- Stands between a robot's top plate and the small bearing on which a leg swings, 60° each way.
- Datum: top face of the plate, on the swing axis. An M3 rod stands upright there, with a nut above the bearing.
- Bearing 3 x 8 x 4 mm, lower face at 9.6 mm. Its inner ring is 4.5 mm in diameter outside; the shields round it lie 0.3 mm deeper. Only the inner ring may be touched.
- The bearing sits in an 8.05 mm hole in the leg's arm, a sheet from 10 to 12 mm above datum. The arm is in place first, so the spacer has to go in through that hole.
- Load: up to 40 N sideways, 11.6 mm above the plate.
- 12 a year, for dry indoor use.

Two demands pull apart: a wide foot against tipping, and a top narrow enough to touch the inner ring alone. A turned 6061-T6 sleeve, 9.6 mm high, does both.

The foot is 7.5 mm, which still passes the 8.05 mm hole with about 0.27 mm all round. Tipping moment is 40 N x 11.6 mm = 464 N mm. Over the 3.45 mm radius on which the foot bears, the nut must hold 134 N. A plain 4.8 mm sleeve would need 193 N.

The last 2 mm is a 4.8 mm neck, joined to the foot by a 45° cone. It stands slightly over the inner ring's edge, but the shields lie 0.3 mm deeper, so it does not rub. The bore is 3.2 mm for the M3 rod. The foot's edge has a 0.3 mm lead-in to find the hole from above.

CAD program (OpenSCAD, mm):

```openscad
// Pivot spacer.

$fn = 96;

PLATE_T = 2;
LEAD_IN = 0.3;
HORN_FACE = 14;
BEARING_W = 4;
BEARING_FLANGE_T = 0.9;
END_PLAY = 0.7;
LOWER_TOP = 85;
UPPER_TOP = 140;
YOKE_H = 79;
YOKE_FLOOR = LOWER_TOP - HORN_FACE;
YOKE_TOP = YOKE_FLOOR + YOKE_H + PLATE_T;
PIVOT_FOOT = 7.5;
PIVOT_NECK = 4.8;  // the spacer passes through the bearing's seat
PIVOT_BORE = 3.2;
PIVOT_NECK_H = 2;
HIP_BEARING_FACE = YOKE_TOP + END_PLAY + BEARING_FLANGE_T;
PIVOT_H = HIP_BEARING_FACE - BEARING_W - UPPER_TOP;

module spacer() {
    shoulder = PIVOT_H - PIVOT_NECK_H;
    rotate_extrude()
        polygon([
            [PIVOT_BORE / 2, 0],
            [PIVOT_FOOT / 2 - LEAD_IN, 0],
            [PIVOT_FOOT / 2, LEAD_IN],
            [PIVOT_FOOT / 2, shoulder - (PIVOT_FOOT - PIVOT_NECK) / 2],
            [PIVOT_NECK / 2, shoulder],
            [PIVOT_NECK / 2, PIVOT_H],
            [PIVOT_BORE / 2, PIVOT_H]
        ]);
}

spacer();
```
